- Seals the liquid chamber of a spinning-disc atomizer against the flat underside of its motor.
- When the screws are tight, 3.4 mm remains between the motor's face and the chamber's rims.
- The motor's face is 62 mm across.
- The chamber is 66 mm across. It seals on two rims: the outer one, 60.8 to 65.2 mm across, and an inner one round the shaft, 8.6 to 12.6 mm across.
- The motor's 6 mm shaft passes through the centre and turns at up to 12,000 rpm.
- Two round posts of the chamber, 5.6 mm across, pass through at 22 mm either side of the centre. They stop against the motor, so the gap can't close further. Below the ring each has a shoulder, 7.6 mm across and level with the rims, which seals round its hole.
- Water-based spray and fertiliser at low pressure.
- 40,000 a year.

Both faces are flat, so a flat gasket does. It is cut from EPDM sheet on a steel-rule die, with all its holes in the same stroke.

The sheet is 4 mm thick. In a gap of 3.4 mm it is squeezed by 0.6 mm, or 15%, which seals at low pressure where the motor backs the rim, and still allows for the tolerance of sheet and mouldings. The posts set the gap, so nobody can overtighten it.

The outside is 64 mm, 1 mm past a 62 mm chamber all round, so the rim always lands on rubber even if the ring sits a little off centre.

The chamber has to be that narrow because the motor's face ends at 62 mm. With the chamber at 66 mm, the face backs only 0.6 mm of the outer rim's 2.2 mm width, and beyond it the rubber can bend away, so the outer joint can't be relied on to seal. The chamber's designer is therefore asked to bring its outer wall in by 2 mm all round, inside and out, so that it still leaves its mould. The rim is then 56.8 to 61.2 mm across, wholly under the motor, and stays 2.6 mm clear of the posts' shoulders. The ring is drawn for that chamber; it doesn't cure the joint on one of 66 mm.

The holes for the posts are 5.5 mm, slightly tight, so the ring stays on the chamber during assembly. The centre hole is 7 mm and clears the shaft by 0.5 mm, since rubber touching it at 12,000 rpm would burn.

The part in CadQuery (millimetres):

```python
"""Atomizer ring. Seals the top of the liquid chamber, whose rims squeeze it by 0.6."""

import cadquery as cq

RIGHT, LEFT = -1, 1
SIDES = (RIGHT, LEFT)
ATOMIZER_D = 62  # the chamber, with its outer rim wholly under the motor's face

CHAMBER_SCREWS = [(0, side * 22) for side in SIDES]
RING_D = ATOMIZER_D + 2

ring = (
    cq.Workplane("XY", origin=(0, 0, -2))
    .circle(RING_D / 2)
    .circle(7 / 2)
    .pushPoints(CHAMBER_SCREWS)
    .circle(5.5 / 2)
    .extrude(4)
)

result = ring
```
